In a three-jaw gripper, this piece turns the piston's stroke into the jaws' radial motion, both ways. Heights in mm from the floor of its room, piston down.

- Room: plate at 30; the piece rises 19.3. Guide flats 24 from the centre line at 30°, 150°, 270°, each 13 wide.
- Jaws at 90°, 210°, 330°, each with an undercut slot 15 wide, neck 8.4, leaning 34° inward as it rises. Square to its faces from the centre line at height 15: lips from 9 to 13.5, slot floor at 19.5.
- Below the floor: an 18.4 hole, its mouth chamfered 0.5, with a seal for an 18 rod.
- Piston: an 18 seat at −28.3, held by an M8 screw and clocked by a 2 mm pin, 6.3 out at 90°. Its guide band, centred at −32.9, runs in the cylinder.
- Load: 4,890 N down, 5,090 N up. One jaw alone may take 3,820 N.
- Grease lubrication, down to −10 °C, aluminium housing.
- 400 a year.

Hooks that only pushed would need springs for the return, so each is a T that also pulls. Head and rod are one piece of 16MnCr5: turned, milled, case-hardened, then ground on the rod, the lands and the hooks' working faces.

The head's height follows from the room: 30 − 19.3, less 0.5 at each end, is 9.7. Each hook is 14.6 wide and 5.94 thick, with 0.06 play on its working faces and 0.4 at its sides, which don't bear. It stands on a 7 web with 0.5 radii at its roots, and the 8.4 neck clears them.

A single loaded jaw pushes or pulls the head sideways, by 3,820 N / tan 34° = 5,660 N. Three lands, 23.95 from the axis, bear on the flats. They are 12 wide for the lowest 4.2 and narrow to 3.5 at the top, where the cuts beside the webs run through them. They share the side load with the piston's guide band, and together the two keep the rod off its hole.

The rod is 17.97 across and tapered at its end to enter the seal. Round the M8 thread, 4,890 N on 203 mm² is 24 MPa. A single jaw bends the rod far harder. When that jaw is pushed outward, its side load crosses the axis 15 below the head, so the band takes about half, 2,830 N. At the rod's root, 32 above the band, that is 91 N·m on 570 mm³, or 160 MPa, against a core that yields at about 600.

The part in build123d (millimetres):

```python
"""Wedge. Three hooks on three webs, and three guide lands between them, in one piece with the piston rod

z runs up from the underside of the head, which lies 0.5 above the room's floor with the piston down.
HEIGHT and the names in _Z count from the gripper's base, 47.5 below that floor.
"""

import math
from build123d import *

HEIGHT = 77.5
ARM_ANGLES = (90, 210, 330)
VALLEY_ANGLES = (270, 30, 150)
GUIDE_Z = 62.5
FLOOR_Z = 47.5
ROOM_FLAT = 24
M8 = (8, 1.25, 6.8)
POINT_ANGLE = 140
LEAD_IN = 0.5
ROD_D = 18
ROD_PLAY = 0.03  # in the piston's seat
STROKE = 19.3
SEAL_LEAD, SEAL_LEAD_L = 0.5, 1.2  # tapers that seals are pushed over
X_GROOVE_W = 3
COVER_TOP_Z = 10
LOWER_LAND, MIDDLE_LAND, UPPER_LAND = 1.1, 1, 1.6
BAND_GROOVE_W = 4
LOWER_STOP_H = 1.5
ROD_SEAT_DEPTH = 3
PIN_D = 2
PIN_R = 6.3
PIN_DEPTH = 4
BAND_MIDDLE = LOWER_STOP_H + LOWER_LAND + BAND_GROOVE_W / 2
SEAL_MIDDLE = BAND_MIDDLE + BAND_GROOVE_W / 2 + MIDDLE_LAND + X_GROOVE_W / 2
RIM_TOP = SEAL_MIDDLE + X_GROOVE_W / 2 + UPPER_LAND
PISTON_Z = COVER_TOP_Z
ROD_END_Z = PISTON_Z + RIM_TOP - ROD_SEAT_DEPTH
WEDGE_ANGLE = 34
SLOT_FLOOR, SLOT_T, LIP_T = 19.5, 6, 4.5
SLOT_W, WEB_W = 15, 7
HOOK_ROOT_R = 0.5  # in the corners of the T-slot and at both ends of the web
HOOK_PLAY = 0.06  # across the working faces
HOOK_SIDE_PLAY = 0.4  # the sides don't bear, and aren't ground
HOOK_GAP, HOOK_CHAMFER = 0.5, 0.5  # between the lips and the wedge's core, and on the hook's long edges
SLOT_ROOF = SLOT_FLOOR - SLOT_T
LIP_FACE = SLOT_ROOF - LIP_T
HOOK_OUTER, HOOK_INNER = SLOT_FLOOR - HOOK_PLAY / 2, SLOT_ROOF + HOOK_PLAY / 2
HOOK_W, CORE_FACE = SLOT_W - HOOK_SIDE_PLAY, LIP_FACE - HOOK_GAP
WEDGE_D, WEDGE_NOTCH_R = 66, 5.5
LAND_W = 12  # three ground lands between the hooks run on the flats of the wedge room
LAND_PLAY = 0.05  # on each land, 0.035 once the housing is anodised
WEDGE_GAP = 0.5  # to the floor when closed and to the top plate when open
ROD_ROOT_R = 1.5
ROD_THREAD, ROD_DRILL = 17, 21
WEDGE_Z = FLOOR_Z + WEDGE_GAP
WEDGE_H = HEIGHT - WEDGE_GAP - STROKE - WEDGE_Z
ROD_L = WEDGE_Z - ROD_END_Z
DOWN = (Align.CENTER, Align.CENTER, Align.MAX)


def polar(radius, angle, z=0):
    return (radius * math.cos(math.radians(angle)), radius * math.sin(math.radians(angle)), z)


def around(radius, angles, z=0):
    """Places on a circle, each with its x pointing outward."""
    return [Location(polar(radius, a, z), (0, 0, a)) for a in angles]


def point_length(d):
    return d / 2 / math.tan(math.radians(POINT_ANGLE / 2))


def slope_plane(angle=0, z=0):
    """Across a hook: x is square to its working faces, and the normal runs up along them."""
    return Plane(Location((0, 0, z), (0, 0, angle)) * Rot(0, -WEDGE_ANGLE, 0))


def drilled(d, depth):
    """A blind hole with the drill's point, down from the current places."""
    Cylinder(d / 2, depth, align=DOWN, mode=Mode.SUBTRACT)
    with Locations((0, 0, -depth)):
        Cone(0, d / 2, point_length(d), align=DOWN, mode=Mode.SUBTRACT)


def sunk(d):
    """A 90 degree countersink, d across."""
    Cone(0, d / 2, d / 2, align=DOWN, mode=Mode.SUBTRACT)


def tapped(thread, length, depth, mouth=None):
    major, _, core = thread
    drilled(core, depth)
    Cylinder(major / 2, length, align=DOWN, mode=Mode.SUBTRACT)
    sunk(mouth or major + LEAD_IN)


def corners(sketch):
    """A sketch's corners, in rings from the middle outward."""
    return sketch.vertices().group_by(lambda v: round(math.hypot(v.X, v.Y), 2))


def wedge_outline():
    with BuildSketch() as outline:
        with Locations(*around(WEDGE_D / 2, ARM_ANGLES)):
            Rectangle(WEDGE_D, HOOK_W)
        Circle(WEDGE_D / 2, mode=Mode.INTERSECT)
        with Locations(*around(0, VALLEY_ANGLES)):
            Rectangle(ROOM_FLAT - LAND_PLAY, LAND_W, align=(Align.MIN, Align.CENTER))
        fillet(corners(outline)[0], WEDGE_NOTCH_R)
    return outline.sketch


rod = (ROD_D - ROD_PLAY) / 2
with BuildPart() as wedge:
    extrude(wedge_outline(), WEDGE_H)
    chamfer(wedge.edges().group_by(Axis.Z)[0], LEAD_IN)
    with BuildSketch(*[slope_plane(a, GUIDE_Z - WEDGE_Z) for a in ARM_ANGLES]):
        with Locations((HOOK_OUTER, 0)):
            Rectangle(WEDGE_D / 2, 2 * HOOK_W, align=(Align.MIN, Align.CENTER))
        with Locations(*[(CORE_FACE, s * (WEB_W + ROOM_FLAT) / 2) for s in (-1, 1)]):
            RectangleRounded(HOOK_INNER - CORE_FACE, ROOM_FLAT, HOOK_ROOT_R, align=(Align.MIN, Align.CENTER))
        with Locations(*[(x, s * (HOOK_W / 2 + HOOK_CHAMFER)) for x in (HOOK_INNER - HOOK_CHAMFER, HOOK_OUTER + HOOK_CHAMFER) for s in (-1, 1)]):
            RegularPolygon(3 * HOOK_CHAMFER, 4)
    extrude(amount=WEDGE_D, both=True, mode=Mode.SUBTRACT)

    with BuildSketch(Plane.XZ):
        Polygon((0, 0), (0, -ROD_L), (rod - SEAL_LEAD, -ROD_L), (rod, SEAL_LEAD_L - ROD_L), (rod, -ROD_ROOT_R), (rod + ROD_ROOT_R, -ROD_ROOT_R), (rod + ROD_ROOT_R, 0), align=None)
        with Locations((rod + ROD_ROOT_R, -ROD_ROOT_R)):
            Circle(ROD_ROOT_R, mode=Mode.SUBTRACT)
    revolve(axis=Axis.Z)
    with Locations(Plane((0, 0, -ROD_L), z_dir=(0, 0, -1))):
        tapped(M8, ROD_THREAD, ROD_DRILL)
    with Locations(Plane((0, PIN_R, -ROD_L), z_dir=(0, 0, -1))):
        drilled(PIN_D, PIN_DEPTH)

result = wedge.part
```
